Insulate a motor winding from its steel core. There is one liner in each of 18 slots, so 108,000 a year.

The slot runs the full 100 mm of the core. Measured from the motor's axis, it starts at 25.2 mm, where it is 4.8 mm wide. Its flanks open outward at 10° each to a round bottom of radius 3.77 mm, which ends at 37 mm. A flat strip 4 mm wide and 0.5 mm thick later closes the slot at its narrow end.

Fifty-nine enamelled wires fill the slot, so every tenth of a millimetre counts. The drive works from a 560 V link. The winding may reach 150 °C before its thermistor trips. Wires bend over the core's sharp end edges, and resin finally fills the slot.

The liner needs to be thin, tough at the edges and safe above 150 °C. Aramid paper 0.25 mm thick does all three; polyester film would be close to its limit at that temperature. The blank is cut with a steel-rule die and formed hot over a mandrel into a U.

The U follows the round bottom and the 10° flanks with 0.02 mm of play, so it takes little room from the wires. Each straight leg is 7.2 mm long and ends about 0.3 mm short of the slot's narrow end. The legs therefore cover the flanks almost to the lips without folding under them, and the closing strip fits between them.

The liner is 104 mm long. It stands 2 mm out of the core at each end, which keeps the bending wires off the steel edges and lengthens the path along the surface from copper to core.

The part in CadQuery (millimetres):

```python
"""Slot liner."""

import math
import cadquery as cq

SHEET, SHEETS = 0.5, 200
STACK = SHEET * SHEETS
SLOTS = 18
SLOT_PITCH = 360 / SLOTS
TOOTH_W = 4
SLOT_TO = 37
SLOT_CENTRE = (SLOT_TO + TOOTH_W / 2) / (1 + math.sin(math.radians(SLOT_PITCH / 2)))
SLOT_R = SLOT_TO - SLOT_CENTRE
FILM_GAP, LINER_T, LINER_CUFF, LINER_LEG = 0.02, 0.25, 2, 7.2


def polar(r, angle):
    return r * math.cos(math.radians(angle)), r * math.sin(math.radians(angle))


run, close = polar(LINER_LEG, SLOT_PITCH / 2)


def leg(r):
    """The bend and the tip of a leg whose round bottom has radius r."""
    across, along = polar(r, SLOT_PITCH / 2)
    return (SLOT_CENTRE - along, across), (SLOT_CENTRE - along - run, across - close)


outer = SLOT_R - FILM_GAP
inner = outer - LINER_T
(outer_x, outer_y), (outer_tip_x, outer_tip_y) = leg(outer)
(inner_x, inner_y), (inner_tip_x, inner_tip_y) = leg(inner)

result = (
    cq.Workplane("XY")
    .moveTo(outer_tip_x, outer_tip_y)
    .lineTo(outer_x, outer_y)
    .threePointArc((SLOT_CENTRE + outer, 0), (outer_x, -outer_y))
    .lineTo(outer_tip_x, -outer_tip_y)
    .lineTo(inner_tip_x, -inner_tip_y)  # the legs are cut square
    .lineTo(inner_x, -inner_y)
    .threePointArc((SLOT_CENTRE + inner, 0), (inner_x, inner_y))
    .lineTo(inner_tip_x, inner_tip_y)
    .close()
    .extrude(STACK + 2 * LINER_CUFF)
)
```
